The foot of a robot's battery must stay where it is put, yet lift straight out. Design what locates it.

The battery stands upright: 165 (x) by 170 (y), 290 high, corners R8, the edges round its underside chamfered by 3 mm, 12 kg. A separate part holds its top down. Underneath is a thick steel plate with M4 threads at (±62, ±62) from the battery's centre; it is reached only from above, before the battery goes in. The battery's underside is flat and must not rest on screw heads.

The hardest stop, with the robot empty, is 5.5 m/s², in any direction, so 12 kg push sideways with 66 N. A technician lowers the battery in by its handle from above and can't see its foot. Dry, indoors, 60 a year.

A shallow tray with four upright lips locates the foot on all sides and leaves the way up free. It is 3.04 mm mild steel, laser-cut, bent and zinc plated.

The lips stand 167 and 172 mm apart, so the battery has 1 mm of play on each side and can be lowered in blind. The 3 mm chamfer round its foot leads it in, and keeps it off the bends, whose inside radius is 3.04 mm. They are 25 mm high and 100 mm wide. The corners stay open, which makes four simple bends and needs no welding. Their top corners are rounded by R8 so that they don't scratch the case or a hand.

The full 66 N at the top of one lip bend it with 66 x 22 / 154 = 9 MPa, so the gauge isn't set by strength. It is set by the screws: a countersunk M4 head needs 2.2 mm, and so disappears in the floor under the battery.

CAD program (FreeCAD, mm):

```python
"""Battery pan. Four lips hold the battery's foot."""

import FreeCAD as App
import Part
from FreeCAD import Vector

BATTERY = (165, 170, 290)
BATTERY_PLAY = 1
PAN_T, PAN_H, PAN_LIP_W = 3.04, 25, 100
PAN_SCREWS = [(x, y) for x in (-62, 62) for y in (-62, 62)]
CLEAR = {3: 3.4, 4: 4.5, 5: 5.5, 6: 6.6, 8: 9}  # ISO 273, medium
SINK = {4: 8.96, 5: 11.2}  # ISO 10642 heads


def sunk(points, top, size, depth):
    """Countersunk clearance holes."""
    head, hole = SINK[size] / 2, CLEAR[size] / 2
    cone_h = head - hole
    tools = []
    for x, y in points:
        cone = Part.makeCone(hole, head, cone_h, Vector(x, y, top - cone_h))
        shank = Part.makeCylinder(hole, depth - cone_h, Vector(x, y, top - depth))
        tools.append(cone.fuse(shank))
    return tools


def trough(width, length, bottom, top, radius):
    """A block along y with its two long bottom edges rounded."""
    block = Part.makeBox(width, length, top - bottom, Vector(-width / 2, -length / 2, bottom))
    edges = [
        e for e in block.Edges
        if abs(e.CenterOfMass.z - bottom) < 0.01 and abs(e.CenterOfMass.y) < 0.01
    ]
    return block.makeFillet(radius, edges)


def folded(width, length, height, thickness, radius):
    """A sheet bent up at both ends, from its outer width and inner bend radius."""
    outer = trough(width, length, 0, height, radius + thickness)
    inner = trough(width - 2 * thickness, length, thickness, height + thickness, radius)
    return outer.cut(inner)


def rounded(size, height, grow=0):
    """A plate with rounded corners from (width, length, radius)."""
    width, length = size[0] + 2 * grow, size[1] + 2 * grow
    plate = Part.makeBox(width, length, height, Vector(-width / 2, -length / 2, 0))
    corners = [e for e in plate.Edges if abs(e.CenterOfMass.z - height / 2) < 0.01]
    return plate.makeFillet(size[2] + grow, corners)


base = rounded((*BATTERY[:2], 8), PAN_T, grow=BATTERY_PLAY - 2 * PAN_T)
lips = []
for angle, size in ((0, BATTERY[0]), (90, BATTERY[1])):
    lip = folded(size + 2 * (BATTERY_PLAY + PAN_T), PAN_LIP_W, PAN_H, PAN_T, PAN_T)
    lips.append(lip.rotated(Vector(0, 0, 0), Vector(0, 0, 1), angle))
pan = base.multiFuse(lips).removeSplitter()

# upper corners of the lips
corners = [
    e for e in pan.Edges
    if abs(e.CenterOfMass.z - PAN_H) < 0.01 and e.Length < PAN_T + 0.1
]
pan = pan.makeFillet(8, corners)
pan = pan.cut(sunk(PAN_SCREWS, PAN_T, 4, PAN_T))

result = pan
Part.show(result)
```
